- Holds up the rear end of a circuit board over two motors in a crawler's dry, sealed body.
- Datum: y from the body's centre plane, z up from the motors' axes, x forward from the rear screw pair.
- Side walls: 46 mm apart. Two M3 screws come through each wall at z 17, x 0 and 8, and reach 7 mm in.
- Motors: 22 mm across, axes at y ±11.25, running lengthwise underneath.
- Board: sits on spacers whose feet are at z 23, with M2.5 screws from above at x 0, y ±8, reaching 5.4 mm in.
- Loads: the board's weight, jolts, and plugs pushed in by hand from above.
- 300 a year.

This is a short beam between two walls, so a plain milled block of 6061 does the job. It is 45.9 mm long, which slides between the walls with 0.04 mm a side and lets the screws pull up without bending them.

The underside lies at z 12.5, 1.5 mm above the motors, and the top at z 23, where the spacers stand. That gives 10.5 mm of depth. The width is 16 mm, 4 mm beyond each wall screw. Two screws at each end stop the block from tilting when a plug is pushed in.

The end threads stop about 14 mm from the centre plane and the board's threads lie at 8 mm, so the holes never meet. All tapping is done from three faces.

The model, in build123d:

```python
"""Board bridge. Carries the rear of the drive board over the motors.

Here x runs forward from the crawler's middle axle, so the rear screw pair stands at x -41; y and z are the brief's.
"""

from math import acos, sin, tan
from build123d import *

BAY_HALF = 23
BRACKET_TOP = 23
BRACKET_SCREW_Z = 17
BOARD_SCREW_Y = 8
BRIDGE_X = (-41, -33)
BRIDGE_BOTTOM = 12.5
SLIP = 0.04  # play of the sliding fits
PITCH = {2: 0.4, 2.5: 0.45, 3: 0.5, 4: 0.7, 5: 0.8, 6: 1}  # ISO 261 coarse threads
RIGHT, LEFT = SIDES = (-1, 1)
X, Y, Z = Vector(1, 0, 0), Vector(0, 1, 0), Vector(0, 0, 1)
CUT = Mode.SUBTRACT


def seat(point, out, across=None):
    """A place whose z axis points along out."""
    return Plane(point, x_dir=across or (Y if abs(out.X) else X), z_dir=out).location


def both_sides(points, y):
    return [seat((x, side * y, z), Y * side) for side in SIDES for x, z in points]


def joined(runs):
    """A face bounded by runs of one point (a corner), two (a line) or three (an arc), with lines between them."""
    edges = []
    for run, following in zip(runs, runs[1:] + runs[:1]):
        if len(run) > 1:
            edges.append((Edge.make_three_point_arc if len(run) == 3 else Edge.make_line)(*run))
        if (Vector(following[0]) - Vector(run[-1])).length > 1e-6:
            edges.append(Edge.make_line(run[-1], following[0]))
    face = Face(Wire(edges))
    return face if face.normal_at().Z > 0 else -face


def outline(*corners):
    """A face through corners (u, v) or (u, v, r): r rounds the corner, a negative r chamfers it."""
    points, runs = [Vector(corner[:2]) for corner in corners], []
    for k, (point, corner) in enumerate(zip(points, corners)):
        r = corner[2] if len(corner) > 2 else 0
        back, ahead = (points[k - 1] - point).normalized(), (points[(k + 1) % len(points)] - point).normalized()
        if r > 0:
            half = acos(back.dot(ahead)) / 2
            runs.append([point + back * (r / tan(half)), point + (back + ahead).normalized() * (r / sin(half) - r), point + ahead * (r / tan(half))])
        else:
            runs.append([point - back * r, point - ahead * r] if r else [point])
    return joined(runs)


def rect(u0, u1, v0, v1, r=0, grow=0):
    u0, u1, v0, v1, r = u0 - grow, u1 + grow, v0 - grow, v1 + grow, r + grow
    return outline((u0, v0, r), (u1, v0, r), (u1, v1, r), (u0, v1, r))


def along_z(face, z0, z1, mode=Mode.ADD):
    """Extrudes a face drawn in (x, y)."""
    return extrude(Plane.XY.offset(z0) * face, z1 - z0, dir=Z, mode=mode)


def turned(*corners, mode=Mode.ADD):
    """Revolves a profile of (radius, z) corners about z."""
    return revolve(Plane.XZ * outline(*corners), Axis.Z, mode=mode)


def holes(places, *steps, below=0):
    """Stepped holes that start below each place. A step is (diameter, depth) or (diameter, depth, chamfer at its mouth)."""
    corners, top = [(0, -below)], -below
    for d, depth, *lead_in in steps:
        corners += [(d / 2 + lead_in[0], top), (d / 2, top - lead_in[0])] if lead_in else [(d / 2, top)]
        top = -below - depth
        corners.append((d / 2, top))
    cutter = turned(*corners, (0, top), mode=Mode.PRIVATE)
    with Locations(places):
        add(cutter, mode=CUT)


def tapped(places, d, engaged, below=0):
    """Blind threads for screws that go in by engaged, with room for the tap's lead."""
    holes(places, (d, engaged + 1.6 * PITCH[d]), (d - PITCH[d], engaged + 3.2 * PITCH[d]), below=below)


with BuildPart() as bridge:
    along_z(rect(BRIDGE_X[0] - 4, BRIDGE_X[1] + 4, -BAY_HALF + SLIP, BAY_HALF - SLIP, 1), BRIDGE_BOTTOM, BRACKET_TOP)
    tapped(both_sides([(x, BRACKET_SCREW_Z) for x in BRIDGE_X], BAY_HALF), 3, 7)
    tapped([Pos(BRIDGE_X[0], side * BOARD_SCREW_Y, BRACKET_TOP) for side in SIDES], 2.5, 5.4)

result = bridge.part
```
